The middle finger of a prosthetic hand ends in this part, which gives the finger its look and backs a soft gripping pad. Measured from the last joint toward the tip, with z toward the back, the finger's metal end is 17.5 mm round up to x = 10.5. A flat tongue, 12.4 mm wide and 3.2 mm thick about z = 0, goes on to x = 20 and has two M1.6 threads at x = 17.5, y = ±4.3. The finger should reach x = 48. The pad is 17 mm long and 15 mm wide with a flat back; that back ends at x = 47.8, z = -6.4 and falls 16 degrees toward the tip. The tip may be pushed backward with 30 N. Weight this far out is felt on the stump. It meets rain, sweat and knocks, and 200 are made yearly.

A light, freely shaped shell in 200 pieces a year suits sintered PA12, smoothed and painted; a mould would serve too few. The outside begins at 17.5 mm, flush with the metal, narrows to about 14 mm and curves toward the palm. A slope of 25 degrees near the end suggests a nail.

The shell is hollow beyond the tongue, with walls of 1.8 mm. Under the nail, though, the slope cuts into the wall. A hollow that ran on to the nail's middle, x = 43.25, would keep only about 0.9 mm over its far end, too little for a place that takes knocks. It therefore ends at x = 40, which leaves about 1.6 mm. Where the hollow begins, 30 N at the tip gives roughly 30 x 26 / 230 = 3.4 MPa. The weakest section is where the pad's seat begins, at x = 31.4, since only about 7.3 mm of the shell's height is left there: roughly 30 x 17 / 65 = 7.8 MPa, a sixth of what sintered PA12 bears. Loose powder leaves through a 4 mm hole that the pad then hides.

The tongue's slot is 0.25 mm deeper than the tongue on the palm side only. Two M1.6 screws from the back therefore pull the plastic against one true face, through 2.4 mm of material, with their heads in 4.2 mm counterbores. The heads are 1.6 mm high and the round back falls away beside them, to z = 5.7 at their outer edges. Floors at z = 4.4 would leave those edges 0.3 mm proud, so the floors lie at z = 4.0, and the heads are sunk by 0.1 mm.

The model, in build123d:

```python
"""Long finger tip."""

import math
from bisect import bisect
from collections import namedtuple
from itertools import accumulate
from build123d import *

Z = Vector(0, 0, 1)
SIDES = (1, -1)
CUT, KEEP = Mode.SUBTRACT, Mode.INTERSECT
FAR = 200
PRINT_PLAY = 0.25
LEAD_IN = 0.3
M16, M2, M3, M4 = 1.6, 2, 3, 4
CLEAR = {M16: 1.8, M2: 2.4, M3: 3.4, M4: 4.3}
COUNTERBORE = 4.2
Finger = namedtuple("Finger", "name y lead length reach size")
FINGER_PITCH = 22
MIDDLE = Finger("middle", 0.5 * FINGER_PITCH, 2.8, 39.5, 48, "Long")
BARREL_D = 17.5
CARRIER_COLLAR = 10.5
TANG_D = 12.4
TANG_HALF = 1.6
TANG_END = 20
TIP_SCREWS, TIP_SCREW_Z = [(17.5, 4.3 * s) for s in SIDES], 4  # so low that the round back clears the heads' outer edges
TIP_CURL, PAD_DROP, PAD_LENGTH = 16, 6.4, 17
TIP_WALL = 1.8
POWDER_HOLE = 4
NAIL = (9.5, 3.2, 25)  # its root's distance from the tip and height, and its slope


def outline(points, plane=Plane.XY, corner=0):
    with BuildSketch(plane) as sketch:
        turning = sum(a[0] * b[1] - a[1] * b[0] for a, b in zip(points, [*points[1:], points[0]]))
        Polygon(*(points if turning > 0 else points[::-1]), align=None)
        if corner:
            fillet(sketch.vertices(), corner)
    return sketch.sketch


def slab(xs, ys, zs, corner=0, mode=Mode.ADD, plane=Plane.XY):
    """Extrudes a rectangle between two heights."""
    (x0, x1), (y0, y1), (z0, z1) = sorted(xs), sorted(ys), sorted(zs)
    return extrude(outline([(x0, y0), (x1, y0), (x1, y1), (x0, y1)], plane.offset(z0), corner), z1 - z0, dir=plane.z_dir, mode=mode)


def boss(diameter, at, way, length, mode=Mode.ADD):
    return extrude(Face(Wire.make_circle(diameter / 2, Plane(at, z_dir=way))), length, dir=way, mode=mode)


def bore(diameter, at, way, depth):
    boss(diameter, at, way, depth, CUT)


def both(half, middle=0):
    return middle - half, middle + half


def stepped(start, *steps, ends=(LEAD_IN, LEAD_IN)):
    """The outline (radius, z) of a turned piece from start upward; each step is a diameter and where it ends."""
    points = []
    for diameter, end in steps:
        rise = diameter / 2 - points[-1][0] if points else 0
        if -0.1 < rise < 0:  # a press seat begins and ends in a cone
            points[-1] = (points[-1][0], start - LEAD_IN)
        points += [(diameter / 2, start + LEAD_IN * (0 < rise < 0.1)), (diameter / 2, end)]
        start = end
    (r0, z0), (r1, z1) = points[0], points[-1]
    first = [(r0 - ends[0], z0), (r0, z0 + ends[0])] if ends[0] else points[:1]
    last = [(r1, z1 - ends[1]), (r1 - ends[1], z1)] if ends[1] else points[-1:]
    return first + points[1:-1] + last


def turn(profile, hole=0, place=Location(), mode=Mode.ADD):
    """Revolves such an outline about z."""
    points = [(hole / 2, profile[0][1]), *profile, (hole / 2, profile[-1][1])]
    revolve(place * outline(points, Plane.XZ), Axis.Z.located(place), mode=mode)


def section(x, y0, y1, z0, z1, n, mid, slope, side):
    """The outline across X at x: y0 to y1 wide at height mid, z0 to z1 high. n: 2 an ellipse, 3 full, 6 nearly square; (above, below) if they differ. Both halves lean in from mid by slope, the draft."""
    y, half, edges = (y0 + y1) / 2, (y1 - y0) / 2, []
    for high, power in zip((z1 - mid, z0 - mid), n if isinstance(n, tuple) else (n, n)):
        if abs(high) < 1e-6:
            edges.append(Edge.make_line((x, y1, mid), (x, y0, mid)))
            continue
        lean = min(slope * abs(high), 0.6 * half)
        turns = [k * math.pi / 400 for k in range(401)]
        rise = [abs(math.sin(t)) ** (2 / power) if 0 < k < 400 else 0 for k, t in enumerate(turns)]
        fine = [Vector(x, y + (half - lean * r) * math.copysign(abs(math.cos(t)) ** (2 / power), math.cos(t)), mid + high * r) for t, r in zip(turns, rise)]
        run = [0, *accumulate((b - a).length for a, b in zip(fine, fine[1:]))]
        spots = [(bisect(run, s := run[-1] * k / 12) - 1, s) for k in range(1, 12)]
        points = [fine[0], *(fine[i] + (fine[i + 1] - fine[i]) * ((s - run[i]) / (run[i + 1] - run[i])) for i, s in spots), fine[-1]]
        ways = [Vector(0, -lean, way * high).normalized() * (run[-1] / 12) for way in (1, -1)]
        edges.append(Edge.make_spline(points, ways, parameters=list(range(13)), scale=False))
    return Wire([edges[side < 0], Edge.make_line((x, y0, mid), (x, y1, mid))] if side else edges)


def rounded(s, depth, how):
    """Rows that close the end s over depth: a "dome", a barrel about "y" or "z" (which narrows at its tip, for draft), or "flat" with an edge of that radius."""
    x, y0, y1, z0, z1, n, mid = s
    y, out = (y0 + y1) / 2, []
    for f in (0.12, 0.2, 0.3, 0.4, 0.5, 0.6, 0.7, 0.8, 0.87, 0.93, 0.97, 0.99, 1):
        fy, fz = {"dome": (f, f), "y": (1, f), "z": (f, 1 - (1 - f) ** 4 * 1.3), "flat": (1, 1)}[how]
        edge = abs(depth) * (1 - f) * (how == "flat")
        out.append((x + depth * (1 - math.sqrt(1 - f * f)), y + (y0 - y) * fy + edge, y + (y1 - y) * fy - edge, mid + (z0 - mid) * fz + edge, mid + (z1 - mid) * fz - edge, n, mid))
    return out


def even(rows):
    """Rows at even steps, on curves that pass through the given ones and never overshoot them: a loft through uneven sections bulges."""
    flat = [(*r[:5], *(r[5] if isinstance(r[5], tuple) else (r[5], r[5])), r[6]) for r in rows]
    steps = [math.hypot(b[0] - a[0], max(abs(v - u) for u, v in zip(a[1:5], b[1:5]))) for a, b in zip(flat, flat[1:])]
    rates = [[(v - u) / h for u, v in zip(a, b)] for a, b, h in zip(flat, flat[1:], steps)]
    slopes = [rates[0], *([2 * p * q / (p + q) if p * q > 0 else 0 for p, q in zip(a, b)] for a, b in zip(rates, rates[1:])), rates[-1]]
    out, count = [], min(max(round(sum(steps) / 15), 20), 40)
    for i in range(count):
        s, k = i * sum(steps) / (count - 1), 0
        while k < len(steps) - 1 and s > steps[k]:
            s, k = s - steps[k], k + 1
        t, h = s / steps[k], steps[k]
        r = [(1 + 2 * t) * (1 - t) ** 2 * a + t * (1 - t) ** 2 * h * p + t * t * (3 - 2 * t) * b + t * t * (t - 1) * h * q for a, b, p, q in zip(flat[k], flat[k + 1], slopes[k], slopes[k + 1])]
        out.append((*r[:5], (r[5], r[6]), r[7]))
    return out


def laid(rows, wall, start, end, past):
    rows = [(*r[:5], r[5] if len(r) > 5 else 2.5, r[6] if len(r) > 6 else (r[3] + r[4]) / 2) for r in rows]
    if wall:
        slope = lambda k, i: (rows[min(k + 1, len(rows) - 1)][i] - rows[max(k - 1, 0)][i]) / (rows[min(k + 1, len(rows) - 1)][0] - rows[max(k - 1, 0)][0])
        rows = [(r[0], *(r[i] + wall * math.hypot(1, slope(k, i)) * (1 if i % 2 else -1) for i in range(1, 5)), *r[5:]) for k, r in enumerate(rows)]
    for way, how in ((1, start), (-1, end)):
        first, rest = (rows[0], rows[1:]) if way > 0 else (rows[-1], rows[-2::-1])
        first = (first[0] + way * (wall if how else -past * bool(wall)), *first[1:])
        rows = ((rounded(first, way * max(how[0] - wall, 1), how[1]) if how else [first]) + rest)[::way]
    return even(rows)


def body(rows, wall=0.0, start=None, end=None, side=0, past=1.0, draft=1.5, at=Plane.XY):
    """A smooth solid along X through rows (x, y0, y1, z0, z1, n, mid); n and mid may be left off; mid = z0 (a flat bottom) is for solid bodies with square or dome ends only.
    start, end: (depth, "dome", "y", "z" or "flat") closes that end inside the first or last x, round or with an edge radius, and the next row lies further in than depth; None cuts it square and leaves it open.
    With wall: the room inside, which runs past an open end. side: 1 or -1 gives only what lies above or below mid; a room then reaches 1 past it, so that a half shell is the one less the other. at: where X, Y and Z lie."""
    rows = [(*r[:6], r[6] - side * bool(wall)) for r in laid(rows, wall, start, end, past)]
    near = [(rows[max(k - 1, 0)], rows[min(k + 1, len(rows) - 1)]) for k in range(len(rows))]
    steep = [min(math.hypot(1, max(abs(b[1] - a[1]), abs(b[2] - a[2])) / (b[0] - a[0])), 4) for a, b in near]
    return Solid.make_loft([at * section(*r, math.tan(math.radians(draft)) * s, side) for r, s in zip(rows, steep)])


def pad_place(finger):
    return Pos(finger.reach - 0.2, 0, -PAD_DROP) * Rot(0, TIP_CURL, 0)


finger = MIDDLE

r, tip = BARREL_D / 2, finger.reach
rows = [(CARRIER_COLLAR, -r, r, -r, r, 2, 0), (17, -8.2, 8.2, -8.3, 8, 2, 0), (tip - 18, -7, 7, -7.3, 6, 2.1, -0.8), (tip - 12, -7.05, 7.05, -8.6, 4.3, 2.1, -2.3), (tip, -7, 7, -9.5, 2.5, 2.1, -4.6)]
with BuildPart() as hollow:  # its powder runs out under the pad
    add(body(rows, TIP_WALL, end=(7.5, "dome"), draft=0))
    slab((TANG_END + TIP_WALL, tip - 8), both(FAR), both(FAR), mode=KEEP)  # further on, the nail's slope would thin its roof
    slab((-PAD_LENGTH - TIP_WALL, BARREL_D), both(BARREL_D), (-BARREL_D, TIP_WALL), mode=CUT, plane=Plane(pad_place(finger)))
    turn(stepped(0, (POWDER_HOLE, 2 * TIP_WALL), ends=(0, 0)), 0, pad_place(finger) * Pos(POWDER_HOLE - PAD_LENGTH, 0, 0))
with BuildPart() as shell:
    add(body(rows, end=(7.5, "dome"), draft=0))
    add(hollow.part, mode=CUT)
    slab((-PAD_LENGTH - 0.1, BARREL_D), both(BARREL_D), (-BARREL_D, 0), mode=CUT, plane=Plane(pad_place(finger)))
    slab(both(BARREL_D), both(BARREL_D), (0, BARREL_D), 0, CUT, Plane(Pos(tip - NAIL[0], 0, NAIL[1]) * Rot(0, NAIL[2], 0)))
    slab((0, TANG_END + 0.4), both(TANG_D / 2 + 0.15), (-TANG_HALF - PRINT_PLAY, TANG_HALF), mode=CUT)
    for x, y in TIP_SCREWS:
        bore(CLEAR[M16], (x, y, -TANG_HALF - 0.8), Z, BARREL_D)
        bore(COUNTERBORE, (x, y, TIP_SCREW_Z), Z, BARREL_D)

result = shell.part
```
